Each of four oscillator boards in a fogging unit has one power transistor to cool. Assume it sheds 13 W, half of what its board draws, in air of up to 40 °C.

The board lies face down, and the sink hangs from it. Datum: the board's lower face, down positive. Two M3 x 8 screws come through the 1.6 mm board, 30 mm apart and 3.5 mm behind the sink's face that takes the transistor. The transistor is a TO-220, upright against the sink, its hole 18 mm down on the centre line. Its M3 screw reaches 5.3 mm into the sink.

The unit's floor is at 132 mm. There a pocket, 48.8 x 18.8 mm, steadies the sink's foot. A slot in that floor, 46 x 10 mm, lies under the side away from the transistor, and a fan draws air up through it. The air carries some disinfectant fog. Keep the sink itself below 80 °C. 4,000 pieces a year.

With 13 W and 40 K to spend, the sink may have 3 K/W at most. The air rises, so the fins should too: a constant section, 130 mm long, which is an extrusion cut to length. 6063 extrudes into thin fins and conducts well. Anodising protects it from the fog.

The section is 48 x 18 mm, with 0.4 mm of play a side in the pocket. The base is 7 mm thick, enough thread for the transistor's screw and enough width for the two M3 holes in its end, tapped 8 mm deep. The other 11 mm are eight fins, 1.5 mm thick, standing over the air slot.

The surface is about 0.037 m². At 11 W/m²K in the draught that gives 2.5 K/W: 33 K of rise, so 73 °C, to be tested.

An even number of fins leaves a gap on the centre line. The transistor's hole runs out into it and can be drilled and tapped right through.

The part in CadQuery (millimetres):

```python
"""Heat sink, drawn upside down: z = 0 is the board's lower face, and +z runs down from it."""

import cadquery as cq

SINK_SIZE = (48, 18, 130)
SINK_BASE = 7
SINK_FINS = 8
SINK_FIN_T = 1.5
TRANSISTOR_HOLE_Z = 18
SINK_SCREW_PITCH = 30

TAP_DRILL = {3: 2.5, 4: 3.3, 5: 4.2, 6: 5, 8: 6.8}
TAP_RUN_OUT = 3


def tapped(d, depth):
    """A blind tapped hole from z = 0 toward +z, with its core hole and drill point."""
    core, floor = TAP_DRILL[d] / 2, depth + TAP_RUN_OUT
    return (
        cq.Workplane("XZ")
        .polyline([(0, 0), (d / 2, 0), (d / 2, depth), (core, depth), (core, floor), (0, floor + 0.6 * core)])
        .close()
        .revolve(360, (0, 0), (0, 1))
    )


def sink_section():
    width, depth = SINK_SIZE[:2]
    pitch = (width - SINK_FIN_T) / (SINK_FINS - 1)
    gaps = [(width / 2 - SINK_FIN_T - k * pitch, width / 2 - (k + 1) * pitch) for k in range(SINK_FINS - 1)]
    comb = [p for a, b in gaps for p in ((a, depth), (a, SINK_BASE), (b, SINK_BASE), (b, depth))]
    return [(-width / 2, 0), (width / 2, 0), (width / 2, depth), *comb, (-width / 2, depth)]


SINK_TAP_DEPTH = 8
SINK_SCREWS = [(i * SINK_SCREW_PITCH / 2, SINK_BASE / 2) for i in (1, -1)]

sink = cq.Workplane("XY").polyline(sink_section()).close().extrude(SINK_SIZE[2])
for x, y in SINK_SCREWS:
    sink = sink.cut(tapped(3, SINK_TAP_DEPTH).translate((x, y, 0)))
sink = sink.cut(cq.Workplane("XZ", origin=(0, 0, TRANSISTOR_HOLE_Z)).circle(1.5).extrude(SINK_SIZE[1], both=True))

result = sink
```
